Inner half of a centrifuge's lid, which must stop rotor fragments. Datum: rotor axis, x rearward, z from the pads it shuts on at (-80, ±30).

- Bowl: 140.5 mm inside, rim at z -0.6. Enter it by 4 mm.
- Rotor: 125 mm across up to z -3.6, then 45° inward. Clearance 4 mm.
- Rotor lid: 90 mm across, top z 34.6. Its 18 mm knob reaches z 43.5; 4 mm higher, it must block closing.
- Deck: 183 mm recess; kerb 16 x 8 mm, top at z 1.8, at (-83, 0).
- Striker: underside z 6, M3 screws at (-83, 9.5) and (-83, 16), load 45 N.
- Hinge: pin at x 97.5, z -11, knurled 6.06 mm at one end, otherwise 5.9 mm. Arms fit between y ±26.5 and ±36.
- Stops for 80° opening: ledge undersides at pin height, ending 8.5 mm before the pin.
- Two springs lift with 50 N each, 7 mm before the pin.
- Outer shell: screws at (±41.4, ±41.4), z 28.
- 70% ethanol.
- 20,000 yearly.

Stopping fragments asks for metal all round the rotor, and hinge, striker and shell need fixed places on it. One A380 die casting gives both, and 20,000 a year carries the die.

The 3 mm wall steps inward over the rotor and its lid. The middle of the ceiling lies 1.5 mm above the knob, so a knob standing 4 mm high keeps the lid from closing. A skirt reaches 4.4 mm into the bowl, to close the way out for fragments, and clears the rotor by 4.1 mm. Whether it holds them needs a burst test.

The 180 mm flange fits the deck's recess and is notched for the kerb. Beside the notch a pad raises the striker to its height and gives its M3 threads 6 mm of metal.

Two arms, 8 mm wide, have 6 mm holes reamed in line: the knurl grips in one, the plain pin slides into the other. Tails on the arms meet the stops at 80°. Powder coating protects against spills.

The model, in build123d:

```python
"""Lid liner. Here z counts from the bench: the brief's z 0 is z 66."""

from math import cos, radians, sin, tan
from build123d import *

DRAFT = 1
LOCK_SLOT = (13, 5)
KERB_T = 1.5
LINER_Z = 66
HINGE_X, HINGE_Z, PIN_D, LID_OPEN = 97.5, 55, 6, 80
LUG_R = 5.3
ARM_Y = 31
ARM_W = 8
TAIL = 2
NOTCH_X = 79
TONGUE_X = 94
STOP_X = 89
FLOOR_Z = 77
LIP_Z = 92
LIP_H = 2.2
CAP_Z = LIP_Z - LIP_H
BALL_Z = 18
CAP_T = 0.6
CAP_RISE = 10.2
RING = (4, 2)
RING_LIP = 1.2
RING_DROP = 1.8
RING_Z = FLOOR_Z + BALL_Z - RING_DROP
KNOB_Z = RING_Z - RING[1] / 2 - RING_LIP
KNOB_STEM = CAP_Z + CAP_RISE + CAP_T - KNOB_Z
KNOB = [(5.5, 0), (6, 0.5), (6, KNOB_STEM), (7, KNOB_STEM), (7, 13), (9, 16), (9, 17.5), (8, 18.5)]
LINER_T, FLANGE_R, STEP_Z, SHELL_SCREW_R, SKIRT_Z, SKIRT_R = 3, 90, 91, 58.5, 61, (68.5, 69.7)
CEILING = KNOB_Z + KNOB[-1][1] + 1.5  # too low for a rotor lid that has not clicked
LINER = [(66.7, SKIRT_Z), (65.3, STEP_Z), (52, STEP_Z), (49.5, 104), (24, 105.5), (20, CEILING), (0, CEILING)]  # its inside
LOCK_X = -83
PAD_Z = 72
STRIKER_SCREWS = (9.5, 16)
STRIKER_FOOT = 20
UP = (Align.CENTER, Align.CENTER, Align.MIN)
DOWN = (Align.CENTER, Align.CENTER, Align.MAX)
SLOPE = tan(radians(DRAFT))


def ring_of(radius, count, start):
    return [(radius * cos(a), radius * sin(a)) for k in range(count) for a in [radians(start + 360 * k / count)]]


SHELL_SCREWS = ring_of(SHELL_SCREW_R, 4, 45)


def web(profile, y, width, widest, draft=DRAFT):
    """An upright wall with this side view, drafted up and down from the height where it is widest."""
    with BuildPart() as part:
        extrude(Plane.XZ.offset(-y) * profile, width, both=True)
        with BuildSketch(Plane.YZ):
            Polygon(*[(y + s * (width / 2 - tan(radians(draft)) * abs(h)), widest + s * h) for s in (1, -1) for h in (-70, 0, 70)], align=None)
        extrude(amount=150, both=True, mode=Mode.INTERSECT)
    return part.part


def pin_room(d, length):
    return Solid.make_cylinder(d / 2, length, Plane((HINGE_X, -length / 2, HINGE_Z), z_dir=(0, 1, 0)))


def on_hinge(radius, angle):
    return HINGE_X + radius * cos(radians(angle)), HINGE_Z + radius * sin(radians(angle))


def liner_room(grow):
    """The room under the liner, grown by this much."""
    with BuildPart() as room:
        with BuildSketch(Plane.XZ):
            Polygon(*LINER[:-1], *[(-r, z) for r, z in LINER[-2::-1]], align=None)
            fillet(vertices().filter_by(lambda v: v.Y > LINER_Z + 1), 3.5)
            if grow:
                offset(amount=grow, kind=Kind.INTERSECTION)
            split(bisect_by=Plane.YZ)
        revolve(axis=Axis.Z)
    return room.part


def liner_casting():
    with BuildSketch() as arm:
        Polygon((TONGUE_X, LINER_Z), (NOTCH_X + 1.5, LINER_Z), (HINGE_X - LUG_R - 0.1, HINGE_Z + 2), on_hinge(LUG_R, 180), on_hinge(LUG_R, 90), align=None)
        x, z = on_hinge(HINGE_X - STOP_X, 180 + LID_OPEN)  # the tail meets the chamber's stop here
        Polygon((x - 5 * SLOPE, z + 5), (x + TAIL * SLOPE, z - TAIL), (x + 2.4, z - TAIL), on_hinge(LUG_R, -25), align=None)
        with Locations((HINGE_X, HINGE_Z)):
            Circle(LUG_R)
    with BuildPart() as liner:
        add(liner_room(LINER_T))
        split(bisect_by=Plane.XY.offset(LINER_Z))
        with BuildSketch(Plane.XY.offset(LINER_Z)):
            Circle(FLANGE_R)
            Rectangle(TONGUE_X, 2 * ARM_Y + ARM_W, align=(Align.MIN, Align.CENTER))
        extrude(amount=LINER_T)
        fillet(liner.edges().filter_by(GeomType.CIRCLE).filter_by_position(Axis.Z, LINER_Z + 1, LINER_Z + 4).sort_by(SortBy.RADIUS)[0], 1.5)
        with Locations((0, 0, SKIRT_Z)):
            Cone(*SKIRT_R, LINER_Z - SKIRT_Z, align=UP)
        with BuildSketch(Plane.XY.offset(LINER_Z)):  # notch for the deck's kerb
            with Locations((LOCK_X - 3, 0)):
                RectangleRounded(24, LOCK_SLOT[1] + 2 * KERB_T + 2, 2.5)
        extrude(amount=LINER_T, mode=Mode.SUBTRACT)
        with BuildSketch(Plane.XY.offset(LINER_Z + LINER_T)):  # pad for the striker
            with Locations((LOCK_X - 4.5, 3)):
                RectangleRounded(23, STRIKER_FOOT - 3, 2, align=(Align.MIN, Align.MIN))
        extrude(amount=PAD_Z - LINER_Z - LINER_T, taper=3)
        add([web(arm.sketch, s * ARM_Y, ARM_W, LINER_Z) for s in (1, -1)])
        add(liner_room(0), mode=Mode.SUBTRACT)
        with Locations(*[(x, y, STEP_Z) for x, y in SHELL_SCREWS]):
            Cylinder(1.7, LINER_T, align=UP, mode=Mode.SUBTRACT)
    return liner.part


with BuildPart() as liner:
    add(liner_casting())
    add(pin_room(PIN_D, 100), mode=Mode.SUBTRACT)
    with Locations(*[(LOCK_X, y, PAD_Z) for y in STRIKER_SCREWS]):
        Cylinder(1.5, PAD_Z - LINER_Z, align=DOWN, mode=Mode.SUBTRACT)

result = liner.part
```
